This piece is the foot of a freestanding metal flower sculpture, and it rests directly on a table. Sizes are from its centre axis and top face; the front is at 270°.

- Three vertical wire stems, 5 mm in diameter, stand in it on a 43 mm circle at 90°, 210° and 330°. Their ends sit 7 mm below the top face, and it must hold them upright for welding.
- A steel ring, cut as a gear 86 mm across, is welded to the top face, centred on the axis. The stems stand in three notches of its 40 mm bore and so centre it.
- Everything above weighs 1.18 kg, with its centre of mass 250 mm above the top face and 15 mm off the axis.
- A 2 N sideways push, 615 mm above the top face and in any direction, must not tip the sculpture.
- Mass: at most 1.7 kg.
- The underside stays flat and unbroken, and no edge may be sharp to the hand.
- Indoor air or a sheltered porch; bare-metal look.
- 120 a year.

Tipping sets the diameter. A disc 150 mm across and 10 mm thick in mild steel S235 weighs 1.38 kg and brings the whole to 25 N. The load above pulls the common centre of mass about 7 mm off the axis. The disc bears on a 74 mm radius, so it tips at 25 × 67 / 625 = 2.7 N. At 120 mm across it would tip at about 1.6 N.

The stems' holes set the least thickness. They are 5.1 mm in diameter and 7 mm deep, and the drill's point goes 1.5 mm deeper. In 10 mm plate 1.5 mm of floor remains; 8 mm plate would be pierced.

The blank is laser-cut from plate. Both rims get a 0.8 mm chamfer on the lathe, for hands and table. The three holes are drilled in a jig, square to the face, so the stems stand upright by themselves. The face gets a satin finish, and clear lacquer follows the welding.

CAD program (CadQuery, mm):

```python
"""Base disc. The underside is at z = 0, the top face at z = 10."""

from math import cos, radians, sin, tan

import cadquery as cq

DISC_D = 150
DISC_T = 10
DISC_CHAMFER = 0.8
NOTCH_CIRCLE_D = 43  # the stems stand in notches of the bore
NOTCH_ANGLES = 90, 210, 330
SEAT_D = 5.1  # holes in the disc that take the 5 mm wire
FOOT_DEPTH = 7  # the feet stand in the disc, and centre the gear by its notches
DRILL_POINT = 118


def drill_cone(diameter):
    return diameter / 2 / tan(radians(DRILL_POINT / 2))


def blind_hole(diameter, depth):
    """Down from z = 0, ending in the drill's point."""
    return (
        cq.Workplane("XZ")
        .polyline([(0, 0), (0, -depth - drill_cone(diameter)), (diameter / 2, -depth), (diameter / 2, 0)])
        .close()
        .revolve(360, (0, 0, 0), (0, 1, 0))
    )


def foot_hole(angle):
    """Its mouth on the disc, under the gear's notch at that angle."""
    return (NOTCH_CIRCLE_D / 2 * cos(radians(angle)), NOTCH_CIRCLE_D / 2 * sin(radians(angle)), DISC_T)


disc = cq.Workplane("XY").circle(DISC_D / 2).extrude(DISC_T).edges("%CIRCLE").chamfer(DISC_CHAMFER)
for angle in NOTCH_ANGLES:
    disc = disc.cut(blind_hole(SEAT_D, FOOT_DEPTH).translate(foot_hole(angle)))

result = disc
```
